This is the removable plate that carries the polishing pad on a wafer polisher's turntable. The operator lifts it off to change pads, so keep it under 12 kg. We build 20 a year.

Take the turntable's ground upper face as datum. Two 8 mm pins stand 10 mm proud of it, 200 mm from the axis and opposite each other. Two finger recesses, 50 mm wide and 12 mm deep, run in from its edge to 236 mm from the axis, so that the plate can be lifted once the rim is off. The pad is 508 mm across and 2.5 mm thick, and sticks to the plate. A clamping rim surrounds the plate: its bore is 509 mm, widened to 517 mm from its lower face up to 6.0 mm above the datum before it is tightened. Screws then pull it down by up to 0.2 mm. The rim's top is at 18.2 mm, and the pad's surface must stand at least 3 mm above it.

The head presses with 2,400 N up to 153 mm off the axis, and the drive turns with 180 N m, or 540 N m at its peak. Water cools the turntable from below. Slurry gets everywhere.

Pad changes decide the material: the plate must be light, stay flat and pass heat down to the cooled turntable. In aluminium 6061-T6, 19.5 mm thick, it weighs 10.8 kg. The pad's surface then lies 22 mm above the datum, 3.8 mm clear of the rim.

The body is 508 mm across, as the pad is. At its foot a lip of 516 mm, 6 mm high, goes under the rim. The rim closes on the lip before it can reach the turntable, so its screws really clamp the plate, and no screw passes through the pad's face.

The two pins turn it: 180 N m over 400 mm is 450 N on each, and the peak of 540 N m makes that 1,350 N. On 8 mm by 9 mm of pin this is 19 MPa, which the aluminium bears easily. One enters a round hole of 8.1 mm. The other enters a slot, 2 mm longer along the radius, so that the pins' spacing can't jam the plate. Both are blind, 12 mm deep, so slurry has no way through.

The plate is faced and milled, then ground on both faces, since any error in thickness shows in the pad. Fingers lift it by the lip, and sharp edges would cut them, so its three outer edges are broken by 0.3 mm. Last it is anodised, since slurry attacks bare aluminium. Alkaline slurry slowly eats the anodising too, so look it over at each pad change.

The part in FreeCAD (millimetres):

```python
"""Platen top."""

import FreeCAD as App
import Part
from FreeCAD import Vector
import math


def polar(r, angle):
    return Vector(r * math.cos(math.radians(angle)), r * math.sin(math.radians(angle)), 0)


def ring(r, count, first=0):
    return [polar(r, first + 360 * k / count) for k in range(count)]


PAD_Z, PAD_D, PAD_T = 892, 508, 2.5
PLATEN_Z = 846
PLATEN_T = 24
TOP_LIP_D = 516
TOP_LIP_H = 6
EDGE_BREAK = 0.3  # chamfer on the outer edges, since fingers lift the plate by its lip
PLATEN_PINS = ring(200, 2)


def slot(length, width, height, point):
    """Round-ended, length from centre to centre."""
    a, r = length / 2, width / 2
    wire = Part.Wire([
        Part.LineSegment(Vector(-a, -r, 0), Vector(a, -r, 0)).toShape(),
        Part.Arc(Vector(a, -r, 0), Vector(a + r, 0, 0), Vector(a, r, 0)).toShape(),
        Part.LineSegment(Vector(a, r, 0), Vector(-a, r, 0)).toShape(),
        Part.Arc(Vector(-a, r, 0), Vector(-a - r, 0, 0), Vector(-a, -r, 0)).toShape(),
    ])
    return Part.Face(wire).extrude(Vector(0, 0, height)).translated(point)


def circles(part, d, z):
    return [e for e in part.Edges if isinstance(e.Curve, Part.Circle)
            and abs(e.Curve.Radius - d / 2) < 0.01 and abs(e.Curve.Center.z - z) < 0.01]


TOP_T = PAD_Z - PAD_T - PLATEN_Z - PLATEN_T


def make_platen_top():
    p = Part.makeCylinder(TOP_LIP_D / 2, TOP_LIP_H)
    p = p.fuse(Part.makeCylinder(PAD_D / 2, TOP_T)).removeSplitter()
    p = p.makeChamfer(EDGE_BREAK, circles(p, TOP_LIP_D, 0) + circles(p, TOP_LIP_D, TOP_LIP_H) + circles(p, PAD_D, TOP_T))
    p = p.cut(Part.makeCylinder(8.1 / 2, 12, PLATEN_PINS[0]))
    return p.cut(slot(2, 8.1, 12, PLATEN_PINS[1]))


result = make_platen_top()
Part.show(result)
```
